A press's table stands on a sliding foot, 97 mm wide, 110 mm long and nominally 5 mm thick, which lies on a flat steel base. Design the strip that clamps one long edge of this foot; loosened, it must let the foot slide lengthwise. The base has two M6 threads for it, 60 mm from the foot's centreline and 64 mm either side of its middle. A 75 mm square column stands on the foot, so only the outer 11 mm of each side is free. Each strip must press down with at least 500 N, even though rolled plate varies in thickness by a few tenths. Two go into every press: 2,000 a year.

A strip that lay flat on the base would clamp only if its step matched the foot exactly. This one rocks instead. Its underside is relieved by 0.6 mm except for a 4 mm heel along the outer edge, so tightening the screws tips the lip down on the foot, whether the plate is thick or thin.

The lip is 7 mm wide and 3 mm thick, reaches 6.5 mm over the foot and stops 4.5 mm short of the column. In the worst contact the screw line is 7 mm from the heel and 18 mm from the lip's tip, so the lip gets 7/25 of the screws' force. 500 N then needs 1.8 kN, or 0.9 kN for each M6 screw, which is easy.

The blank is laser-cut from 8 mm S235. Step and relief are milled, and the 6.6 mm holes are drilled, as they are smaller than the plate's thickness.

The part in OpenSCAD (millimetres):

```openscad
/*
Gib. A strap clamp: it rocks on its heel, so that the lip on its -x side squeezes the foot whatever the plate's thickness.

The origin is on the base, midway between the two screws; the foot's centreline is at x = -60.
*/

$fn = 96;

CLEAR = [[3, 3.4], [4, 4.5], [5, 5.5], [6, 6.6], [8, 9], [10, 11], [12, 13]];  // clearance holes
FOOT_LEN = 110;
FOOT_T = 5;
GIB_W = 22;
GIB_T = 8;
GIB_SPAN = 128;
GIB_LIP = 7;
GIB_HEEL = 4;
GIB_RELIEF = 0.6;
eps = 0.01;

module lip() {
    translate([-GIB_LIP, 0, FOOT_T])
        linear_extrude(GIB_T - FOOT_T)
            offset(r = 3)
                square([GIB_W - 2 * 3, FOOT_LEN - 4 - 2 * 3], center = true);
}

module relief() {
    translate([-GIB_HEEL - GIB_W / 2, -(GIB_SPAN + GIB_W) / 2 - eps, -eps])
        cube([GIB_W, GIB_SPAN + GIB_W + 2 * eps, GIB_RELIEF + eps]);
}

module gib() {
    difference() {
        union() {
            hull()
                for (y = [-GIB_SPAN / 2, GIB_SPAN / 2])
                    translate([0, y, 0])
                        cylinder(d = GIB_W, h = GIB_T);
            lip();
        }
        relief();
        for (y = [-GIB_SPAN / 2, GIB_SPAN / 2])
            translate([0, y, -eps])
                cylinder(d = lookup(6, CLEAR), h = GIB_T + 2 * eps);
    }
}

gib();
```
